- Sits in the front end of a meat grinder's auger, drives the knife and centres the hole plate.
- Datum: the auger's front face, 30 mm across; distances run forward.
- The auger has an M18 × 1.5 thread, 26 mm deep. In forward running the knife's drag turns the stud clockwise, seen from the front. The grinder also runs in reverse, and the drag then turns it the other way.
- Knife: 9 mm thick, for a 12.7 mm square, its back face at 3 mm. It is pressed backward and must find a stop there.
- Plate: 11.1 mm bore, from 12 to 21 mm. Regrinding may bring it 2 mm closer.
- Torque: 49 N m running, 120 N m in a jam.
- Meat, salt, hot water and detergent.
- Quantity: 3,000 a year.

The trade's 12.7 mm square is the weak section: 120,000 / (0.208 × 12.7³) = 282 MPa of shear in a jam. Annealed stainless would yield at that, so I use 420 bar, turned, milled, hardened and ground on the pilot.

A 26 mm collar, 3 mm thick, sits on the auger's face and gives the knife its stop. The square follows, but only 6.5 mm long against the knife's 9 mm. A new plate then stands 2.5 mm clear of the square's shoulder, so regrinding by 2 mm never makes the plate ride on the stud instead of the knife.

The pilot is 10.9 mm across, 0.2 mm under the plate's bore, and runs right through the plate. The nose beyond it has a small groove.

Behind the collar the thread is right-handed, so forward running tightens it. Reverse running would unscrew it, so the stud goes in with food-safe thread lock. A 15.7 mm relief lets the collar seat fully; it sees 158 MPa in a jam, well below the square.

The part in CadQuery (millimetres):

```python
"""Knife stud, along Z. The auger's front face is at z = -30, and forward is -Z."""

import cadquery as cq

PLATE_BACK = -42
KNIFE_BACK = -33
KNIFE_SQUARE = 12.7
STUD_PILOT = 10.9
REGRIND = 2.5
STUD_TIP = -72
STUD_COLLAR = 26
STUD_THREAD = 18
STUD_RELIEF = 15.7
STUD_END = -7
AUGER_FRONT = -30


def turned(*outline):
    """The outline, as (diameter, z), revolved about the Z axis."""
    return (
        cq.Workplane("XZ")
        .polyline([(d / 2, z) for d, z in outline])
        .close()
        .revolve(360, (0, 0), (0, 1))
    )


STUD_SHOULDER = PLATE_BACK + REGRIND
STUD_NOSE = [(8.5, STUD_TIP), (10.5, STUD_TIP + 1), (10.5, STUD_TIP + 3), (8, STUD_TIP + 3), (8, STUD_TIP + 6), (STUD_PILOT, STUD_TIP + 7),
             (STUD_PILOT, STUD_SHOULDER), (16.5, STUD_SHOULDER), (17.5, STUD_SHOULDER + 0.5), (17.5, KNIFE_BACK), (STUD_COLLAR, KNIFE_BACK)]
STUD_TAIL = [(STUD_RELIEF, STUD_END), (STUD_THREAD, STUD_END - 1.5), (STUD_THREAD, AUGER_FRONT + 4), (STUD_RELIEF, AUGER_FRONT + 4), (STUD_RELIEF, AUGER_FRONT), (STUD_COLLAR, AUGER_FRONT)]

waste = (
    cq.Workplane("XY", origin=(0, 0, PLATE_BACK))
    .circle(KNIFE_SQUARE * 2)
    .rect(KNIFE_SQUARE, KNIFE_SQUARE)
    .extrude(KNIFE_BACK - PLATE_BACK)
)

stud = turned((0, STUD_TIP), *STUD_NOSE, *STUD_TAIL[::-1], (0, STUD_END)).cut(waste)

result = stud
```
